Users need a list of what is in each of the 100 places of a slide box, in sight whenever the box is open. It goes on the flat ceiling inside the lid and is written on in pen, with the lid supported from behind. The ceiling measures 203.7 x 157.7 mm between the walls, with a 0.5 mm radius all round where it meets them. With the box shut, the tops of the glass slides are 1.5 mm below the bare ceiling, and at least 1 mm of that must stay free. The slides stand in two rows of 50 at a 4 mm pitch along the long side. Dry indoor use; 20,000 a year.

White card takes pen, glues flat to the ceiling and costs little. At 0.3 mm thick it leaves 1.2 mm above the slides, where 1 mm is asked.

The sheet is as large as the flat of the ceiling allows. Taking the 0.5 mm radius off each side leaves 202.7 x 156.7 mm, so the card is 202.5 x 156.5 mm and does not ride up at its edges. Its length covers 50 lines at the slides' own 4 mm pitch, so an entry can stand in line with its slide, in one column for each row.

The 1 mm corner radii keep the corners from dog-earing. It is cut from board with a steel-rule die.

CAD program (FreeCAD, mm):

```python
"""Index card."""

import FreeCAD as App
import Part
from FreeCAD import Vector

CARD_L = 202.5
CARD_W = 156.5
CARD_T = 0.3
SHEET_CORNER = 1
length = CARD_L
width = CARD_W
thickness = CARD_T

sheet = Part.makeBox(length, width, thickness, Vector(-length / 2, -width / 2, 0))
corners = [
    e
    for e in sheet.Edges
    if abs(e.Vertexes[0].X - e.Vertexes[1].X) < 1e-6
    and abs(e.Vertexes[0].Y - e.Vertexes[1].Y) < 1e-6
]
sheet = sheet.makeFillet(SHEET_CORNER, corners)

result = sheet
Part.show(result)
```
